A welding robot's forearm rolls about its own axis and carries the wrist. x runs forward from the elbow axis; (y, z) from the forearm's axis.
- Two taper bearings, 65 bore, 23 wide: outer ends of their inner rings at x 190 and 298. Nut M65 × 2 at 178–190.
- Lip seal on Ø80 at 303–313; the gear case ends at 314.
- Drive wheel at x 171: Ø60 centring, twelve M5 on Ø49.
- Wrist at x 610: M6 threads at (±44, −30), (±43, 49); 5 mm dowels at (0, 53), (0, −44), sliding in z; Ø16 washers with screws stand 2.7 proud at (±30, 22.5).
- A Ø28 tube turns inside; its 47 × 12 bearing ends at 605 under a clip, with a 42 × 7 seal behind.
- 1,280 N across at x 795; 140 Nm twist.
- Oil, spatter; 1,500 a year.

Bearings, a nut and a lip seal all sit directly on this part. Ductile iron can be ground for them, where aluminium would want steel sleeves. Sand casting gives the hollow tube and the wrist flange in one piece.

The worst bending is at the front bearing: 1,280 N × 0.497 m = 636 Nm. On the 65 mm journal with its 37 mm bore that is 26 MPa, so stiffness and casting set the walls. The tube is 90 mm outside and 70 mm inside, with flats 83 mm apart along it. The core narrows to 37 mm under the journals, which leaves metal for the M5 threads and still clears the turning tube by 4.5 mm.

A 136 mm collar stands 2 mm in front of the gear case and shields its seal. The wrist flange is 14 mm thick at its four screws, which go in from pockets in its sides. Upright slots, 7 mm long, leave the dowels 1 mm each way, but the M6 screws stop in their 7 mm holes first, so the wrist can slide 0.5 mm each way. Two shallow recesses clear the protruding screws.

The part in build123d (millimetres):

```python
"""Forearm."""

import math
from functools import cache
from typing import NamedTuple
from build123d import *

FOREARM_LENGTH = 795
CENTRE = (0, 0)
DRAFT = 1.5
STOCK = 3  # on the machined faces of castings
LEAD_IN = 0.6
PITCH = {3: 0.5, 4: 0.7, 5: 0.8, 6: 1, 8: 1.25, 10: 1.5, 12: 1.75}
CLEARANCE = {3: 3.4, 4: 4.5, 5: 5.5, 6: 6.6, 8: 9, 10: 11, 12: 13.5}
PILOT_PLAY = 0.04  # comes off the spigot; twice where the seat is too large for a boring head
PRESS = {10: 0.02, 18: 0.025, 30: 0.03, 50: 0.035, 80: 0.04, 120: 0.07}  # up to a diameter: the interference, twice IT6 or more
RING_PRESS = 0.01
CIRCLIPS = {47: (1.75, 49.5, 4.4)}  # DIN 472 bore: thickness, groove, width


def press(d):
    return next(tight for size, tight in PRESS.items() if d <= size)


def sign(side):
    return 1 if side[0] == "+" else -1


def opposite(side):
    return ("-" if side[0] == "+" else "+") + side[1]


def spot(side, level, point=CENTRE):
    a, b = point[:2]
    return Vector({"X": (level, a, b), "Y": (a, level, b), "Z": (a, b, level)}[side[1]])


def plane(side, level, point=CENTRE):
    return Plane(spot(side, level, point), x_dir=spot(side, 0, (1, 0)), z_dir=spot(side, sign(side)))


def on(side, level, point=CENTRE, angle=0):
    """The place of a piece that stands on that side, turned by angle about its own axis."""
    return plane(side, level, point).location * Rot(0, 0, angle)


def polar(radius, angle, centre=CENTRE):
    return centre[0] + radius * math.cos(math.radians(angle)), centre[1] + radius * math.sin(math.radians(angle))


def bolt_circle(d, count, centre=CENTRE, start=0):
    return [polar(d / 2, start + 360 * k / count, centre) for k in range(count)]


def rectangle(a0, a1, b0, b1, radius=0):
    return [(a0, b0, radius), (a1, b0, radius), (a1, b1, radius), (a0, b1, radius)]


def square(size, centre=CENTRE, radius=0):
    return rectangle(centre[0] - size / 2, centre[0] + size / 2, centre[1] - size / 2, centre[1] + size / 2, radius)


def symmetric(corners):
    """One half of an outline, completed across a = 0."""
    return [*corners, *[(-c[0], *c[1:]) for c in reversed(corners) if c[0]]]


def rounded(corners):
    """Where each corner (a, b, radius) begins, its middle, and where it ends."""
    corners = [c for k, c in enumerate(corners) if math.dist(c[:2], corners[k - 1][:2]) > 1e-6]
    points, arcs = [Vector(c[0], c[1]) for c in corners], []
    for k, (corner, here) in enumerate(zip(corners, points)):
        radius = corner[2] if len(corner) > 2 else 0
        back, ahead = (points[k - 1] - here).normalized(), (points[(k + 1) % len(points)] - here).normalized()
        if not radius:
            arcs.append((here, here, here))
            continue
        half = math.radians(back.get_angle(ahead)) / 2
        reach = radius / math.tan(half)
        arcs.append((here + back * reach, here + (back + ahead).normalized() * (radius / math.sin(half) - radius), here + ahead * reach))
    return arcs


def outline(corners):
    arcs, edges = rounded(corners), []
    for (start, middle, end), following in zip(arcs, arcs[1:] + arcs[:1]):
        if (end - start).length > 1e-6:
            edges.append(Edge.make_three_point_arc(start, middle, end))
        if (following[0] - end).length > 1e-6:
            edges.append(Edge.make_line(end, following[0]))
    face = Face(Wire(edges))
    return face if face.normal_at().Z > 0 else outline(corners[::-1])


def flat_sketch(side, corners):
    flip = plane(side, 0).y_dir.dot(spot(side, 0, (0, 1)))
    return outline([(c[0], c[1] * flip, *c[2:]) for c in corners])


def prism(side, level, corners, height, draft=0, edge=0):
    """An outline extruded toward side, with draft, and with a radius round its far edge."""
    face = flat_sketch(side, corners)
    solid = Solid.extrude_taper(face, (0, 0, height), draft) if draft else Solid.extrude(face, (0, 0, height))
    if edge:
        solid = solid.fillet(edge, solid.faces().sort_by(Axis.Z)[-1].edges())
    return solid.moved(on(side, level))


def parted(corners, low, parting, high, edge=0):
    """An outline in (x, z), drafted both ways from the mould's parting."""
    return prism("+Y", parting, corners, high - parting, DRAFT, edge).fuse(prism("-Y", parting, corners, parting - low, DRAFT, edge))


def revolved(axis, profile, point=CENTRE, start=0):
    """A profile of (radius, level, corner radius) turned about an axis through point."""
    return Solid.revolve(outline(profile).moved(Plane.XZ.location), 360, Axis.Z).moved(on("+" + axis, 0, point, start))


def sleeve(bore, d, low, high):
    return rectangle(bore / 2, d / 2, low, high)


def stepped(start, steps, chamfer=0.5):
    """The outside of a shaft from start through steps of (diameter, up to level), its outer edges chamfered."""
    profile, level = [], start
    for k, (d, end) in enumerate(steps):
        before, after = steps[k - 1][0] if k else 0, steps[k + 1][0] if k + 1 < len(steps) else 0
        profile += [(d / 2 - chamfer, level), (d / 2, level + chamfer)] if d - before > 2.5 * chamfer else [(d / 2, level)]
        profile += [(d / 2, end - chamfer), (d / 2 - chamfer, end)] if d - after > 2.5 * chamfer else [(d / 2, end)]
        level = end
    return profile


class Flat(NamedTuple):
    """A milled face: stock comes off above level. The outline is a pocket's wall, or lies in the air."""

    name: str
    side: str
    level: float
    corners: list
    stock: float = STOCK + 1
    pocket: bool = False

    def solids(self):
        return [prism(self.side, self.level, self.corners, self.stock)]


class Bore(NamedTuple):
    """A round seat that begins at level. cored: the hole that is there before."""

    name: str
    side: str
    level: float
    point: tuple
    d: float
    depth: float
    cored: float = 0
    lead_in: float = LEAD_IN

    def solids(self):
        r, c = self.d / 2, self.lead_in
        mouth = [(r, -c), (r + c, 0)] if c else [(r, 0)]
        return [revolved("Z", [(0, -self.depth), (r, -self.depth), *mouth, (0, 0)]).moved(on(self.side, self.level, self.point))]


class Holes(NamedTuple):
    """Holes that begin at level. kind: drill, ream, tap, or spot for a flat bottom. drilled: depth of the pilot hole."""

    name: str
    side: str
    level: float
    points: list
    d: float
    depth: float
    kind: str = "drill"
    through: bool = False
    fine: float = 0
    drilled: float = 0

    @property
    def pitch(self):
        return self.fine or PITCH[self.d]

    @property
    def pilot(self):
        if self.kind == "tap":
            return round(self.d - self.pitch + 0.01, 1), self.drilled or self.depth + (0 if self.through else math.ceil(3 * self.pitch))
        return (self.d - 0.2, self.depth + (0 if self.through else 1)) if self.kind == "ream" else (self.d, self.depth)

    def solids(self):
        d, depth = self.pilot
        point = 0 if self.through or self.kind == "spot" else d / 2 * math.tan(math.radians(20))
        step = [(d / 2, -depth), (d / 2, -self.depth)] if depth > self.depth else []
        hole = revolved("Z", [(0, -depth - point), *step, (self.d / 2, -self.depth), (self.d / 2, 0), (0, 0)])
        return [hole.moved(on(self.side, self.level, p)) for p in self.points]

    def threads(self):
        end = self.level - sign(self.side) * self.depth
        return [{"male": False, "d": self.d, "pitch": self.pitch, "from": spot(self.side, self.level, p), "to": spot(self.side, end, p)} for p in self.points]


class Screws(NamedTuple):
    """Screws with their heads toward side. They clamp grip, and their threads begin at level."""

    name: str
    side: str
    level: float
    points: list
    size: int
    length: float
    grip: float
    standard: str = "ISO4762"

    @property
    def seat(self):
        return self.level + sign(self.side) * self.grip

    def tapped(self, through=0, drilled=0):
        return Holes(self.name, self.side, self.level, self.points, self.size, through or math.ceil(self.length - self.grip + 1.5 * PITCH[self.size]), "tap", bool(through), drilled=drilled)

    def clearance(self, thickness=0):
        return Holes(self.name, self.side, self.seat, self.points, CLEARANCE[self.size], thickness or self.grip, through=True)

    def clearance_from_joint(self, gap=0):
        return Holes(self.name, opposite(self.side), self.level + sign(self.side) * gap, self.points, CLEARANCE[self.size], self.grip - gap, through=True)

    def counterbores(self, d, depth):
        return Holes(self.name, self.side, self.seat + sign(self.side) * depth, self.points, d, depth, "spot")

    def placed(self, frame):
        return [frame * on(self.side, self.seat, p) * make_screw(self.standard, self.size, self.length) for p in self.points]

    @property
    def copies(self):
        return numbered(self.name, len(self.points))


def numbered(name, count):
    return [f"{name}-{k + 1}" for k in range(count)]


def cut(*solids):
    add(list(solids), mode=Mode.SUBTRACT)


def blend(part, solid, radius):
    """Adds a solid to a casting, with a fillet in the corner where they meet."""
    before = part.part
    add(solid)
    seam = [edge for edge in part.edges(Select.LAST) if max(skin.shell().distance_to(edge @ 0.5) for skin in (before, solid)) < 1e-3]
    fillet(seam, radius)


def machine(features):
    cut(*[solid for feature in features for solid in feature.solids()])


def circlip_groove(bore, level, way):
    """The clip bears on level; its groove runs on from there along way."""
    thickness, groove, _ = CIRCLIPS[bore]
    return groove, *sorted((level, level + way * (thickness + 0.1)))


def zero_mark(side, level, point, depth=2):
    """A dimple that faces a notch in the gear case's front when the forearm's roll stands at zero; its turn count is set there."""
    return Holes("Zero mark", side, level, [point], 4, depth)


class Gear(NamedTuple):
    """A spur gear, its teeth from z = 0 to width and its hub beyond."""

    module: float
    teeth: int
    width: float
    bore: float = 0
    key: int = 0
    hub: float = 0
    length: float = 0
    shift: float = 0
    fit: float = 0

    @property
    def hole(self):
        return self.bore - (self.fit or press(self.bore))

    @property
    def tip(self):
        return self.module * (self.teeth + 2 + 2 * self.shift)

    @property
    def backlash(self):
        return 0.025 * self.module


WHEEL_4 = Gear(1.25, 104, 16, 36, shift=-0.3)
NOSE = 314
WHEEL_4_X = 158
FRONT_BEARING = 275
END_GAP = 0.5
GEAR_WASHER = (4.3, 16, 1.5)
WRIST_BACK = -185  # the wrist's joint face, from its centre
FOREARM_END, FOREARM_FACE = WHEEL_4_X + WHEEL_4.width - 3, FOREARM_LENGTH + WRIST_BACK
FOREARM_RADIUS, COLLAR_RADIUS, COLLAR = 45, 68, NOSE + 2
JOURNAL, SEAL_TRACK, BEARING_WIDTH, WHEEL_SPIGOT, TUBE_BEARING = 65, 80, 23, 60, FOREARM_FACE - 17
TUBE_CLIP_GROOVE = circlip_groove(47, TUBE_BEARING + 12, 1)
WRIST_SECTION = symmetric([(0, -56, 48), (56, -37, 15), (58, 60, 16), (0, 62, 100)])
PINION_5, PINION_6 = (30, 22.5), (-30, 22.5)
WRIST_DOWELS = [(0, 53), (0, -44)]
WHEEL_4_SCREWS = Screws("Wheel screw 4", "-X", FOREARM_END, bolt_circle(49, 12), 5, 16, 7)
WRIST_SCREWS = Screws("Wrist screw", "-X", WRIST_BACK, symmetric([(44, -30), (43, 49)]), 6, 25, 14)
SIDE_GEAR_X = WRIST_BACK + 1
WRIST_GEAR_SCREWS = Screws("Wrist gear screw", "-X", SIDE_GEAR_X + END_GAP, [PINION_5, PINION_6], 4, 10, END_GAP + GEAR_WASHER[2], "ISO7380")
FLANGE_BACK = FOREARM_FACE - WRIST_SCREWS.grip
JOURNAL_PROFILE = stepped(FOREARM_END, [(WHEEL_SPIGOT - PILOT_PLAY, FOREARM_END + 5), (JOURNAL, FRONT_BEARING + BEARING_WIDTH), (SEAL_TRACK, COLLAR), (2 * COLLAR_RADIUS + 12, COLLAR + 3)], 1)[:-3]
FOREARM_CUTS = [
    Flat("Wrist face", "+X", FOREARM_FACE, square(130), 6),
    Bore("Bearing and seal seat", "+X", FOREARM_FACE, CENTRE, 47 - RING_PRESS, FOREARM_FACE - TUBE_BEARING, 34),
    Bore("Seal seat", "+X", TUBE_BEARING, CENTRE, 42, 8, 34),
    Holes("Wrist gear screw room", "+X", FOREARM_FACE, WRIST_GEAR_SCREWS.points, GEAR_WASHER[1] + 3, 4, "spot"),
    Holes("Wrist screw", "+X", FOREARM_FACE, WRIST_SCREWS.points, 7, 20, through=True),
    *[Flat("Dowel slot", "+X", FOREARM_FACE - 5, rectangle(-2.51, 2.51, z - 3.5, z + 3.5, 2.5), 5, True) for _, z in WRIST_DOWELS],
    zero_mark("-Y", -COLLAR_RADIUS, (COLLAR + 4, 0)),
    WHEEL_4_SCREWS.tapped(),
    *[Flat("Screw seat", side, sign(side) * y, rectangle(FLANGE_BACK - 12, FLANGE_BACK, low, high, 4.5), 60 - y, True) for side in ("+Y", "-Y") for y, low, high in ((37, 39, 70), (38, -55, -20))],
]


@cache
def forearm_skin():
    journal, track = JOURNAL / 2 + STOCK, SEAL_TRACK / 2 + STOCK
    with BuildPart() as skin:
        add(revolved("X", [(0, FOREARM_END - 4), (journal, FOREARM_END - 2), (journal, 290), (track, 295), (track, COLLAR - 4), (COLLAR_RADIUS, COLLAR - 2), (COLLAR_RADIUS, 328, 8), (FOREARM_RADIUS, 350, 16), (FOREARM_RADIUS, FOREARM_FACE - 5), (0, FOREARM_FACE - 5)]))
        for hand in (1, -1):  # the flats along the tube
            cut(prism("+Z", -50, [(362, 46 * hand), (376, 41.5 * hand), (566, 41.5 * hand), (580, 46 * hand)], 100))
        blend(skin, (prism("+X", FLANGE_BACK - 10, WRIST_SECTION, 40) & parted(rectangle(FLANGE_BACK - 4, FOREARM_FACE + 4, -80, 80), -60, 0, 60)).solid(), 6)
    return skin.part


def forearm_room():
    return revolved("X", [(0, 160), (18.5, 160), (18.5, 296), (35, 340, 20), (35, 562, 10), (17.5, 580), (17.5, 620), (0, 620)])


def hexagon(across_flats):
    return bolt_circle(across_flats / math.cos(math.radians(30)), 6)


def socket_head(profile, top, across_flats, depth):
    with BuildPart() as screw:
        add(revolved("Z", profile))
        cut(prism("-Z", top, hexagon(across_flats), depth))
    return screw.part


SCREW_HEADS = {  # diameter, height, socket
    "ISO4762": {3: (5.5, 3, 2.5), 4: (7, 4, 3), 5: (8.5, 5, 4), 6: (10, 6, 5), 8: (13, 8, 6), 10: (16, 10, 8), 12: (18, 12, 10)},
    "ISO7380": {3: (5.7, 1.65, 2), 4: (7.6, 2.2, 2.5), 5: (9.5, 2.75, 3), 6: (10.5, 3.3, 4)},
}


@cache
def make_screw(standard, size, length):
    d, height, socket = SCREW_HEADS[standard][size]
    crown = [(d / 2, 0.9 * height), (d / 2 - 0.1 * height, height)] if standard == "ISO4762" else [(d / 2, 0.15 * height), (0.45 * d, 0.45 * height), (0.62 * socket, height)]
    return socket_head([(0, -length), (size / 2 - 0.5, -length), (size / 2, 0.5 - length), (size / 2, 0), (d / 2, 0), *crown, (0, height)], height, socket, 0.55 * height)


with BuildPart() as forearm:
    add(forearm_skin())
    cut(forearm_room())
    cut(revolved("X", [(0, FOREARM_END), *JOURNAL_PROFILE, (JOURNAL_PROFILE[-1][0], FOREARM_END - 8), (0, FOREARM_END - 8)]))
    machine(FOREARM_CUTS)
    cut(revolved("X", sleeve(0, *TUBE_CLIP_GROOVE)))

result = forearm.part
```
